Four heavy leads run from the back of a transformer's coils, under the rear core clamp, to terminals at the front. They need gripping on the way so that hum or a short circuit can't work them loose. Positions are along the clamp from its middle.

- Each lead is a pair of aluminium strips, together 10 x 5.4 mm, in a thin sleeve.
- They come down at -126, -102, +52 and +77 mm and end, in the same order, at -104, -35, +104 and +35 mm. They can be bent sideways before and after the grip.
- The earthed clamp has 9 mm holes at ±87 mm in the underside of a 30 mm flange.
- Keep fixings 12.7 mm from any lead's seat.
- A short circuit drives 2.2 kA through the leads.
- The grip may be split, preferably into identical pieces: two per unit, 2,000 a year.

The leads are bent into place, so the grip has to open. It is two identical bars bolted face to face under the clamp, each holding half of every seat. They are sawn from pultruded glass-polyester, which insulates and stays stiff when the leads are warm.

Each half is 280 x 25 x 15 mm. The seats are bored with two halves bolted together, 12 mm across, because a pair of strips measures 11.4 mm corner to corner before its sleeve. That leaves 9 mm of bar behind each seat.

Seats lie at ±58 and ±120 mm, either side of the bolts at ±87. The nearest wall between bolt hole and seat is 18.5 mm, so an earthed bolt keeps its distance. Leads 62 mm apart push each other with at most about 100 N per metre at the first peak of a short circuit, which two M8 bolts hold easily.

The part in build123d (millimetres):

```python
"""Lead cleat."""

from build123d import *

BACK = (0, 1, 0)
HANGING = (Align.CENTER, Align.CENTER, Align.MAX)
BOTH = (-1, 1)
M8_CLEAR = 9
CLEAT_L, CLEAT_W, CLEAT_H, CLEAT_BORE, CLEAT_X, CLEAT_BOLT_X = 280, 25, 15, 12, (120, 58), 87


def seat(point, way):
    """A place on a face, its z pointing away from the work."""
    return Plane(origin=point, z_dir=way).location


# One of two halves that grip the four secondary leads under the rear clamp
with BuildPart() as cleat:
    Box(CLEAT_L, CLEAT_W, CLEAT_H, align=HANGING)
    with Locations([seat((s * x, 0, 0), BACK) for s in BOTH for x in CLEAT_X]):
        Hole(CLEAT_BORE / 2)
    with GridLocations(2 * CLEAT_BOLT_X, 0, 2, 1):
        Hole(M8_CLEAR / 2)

result = cleat.part
```
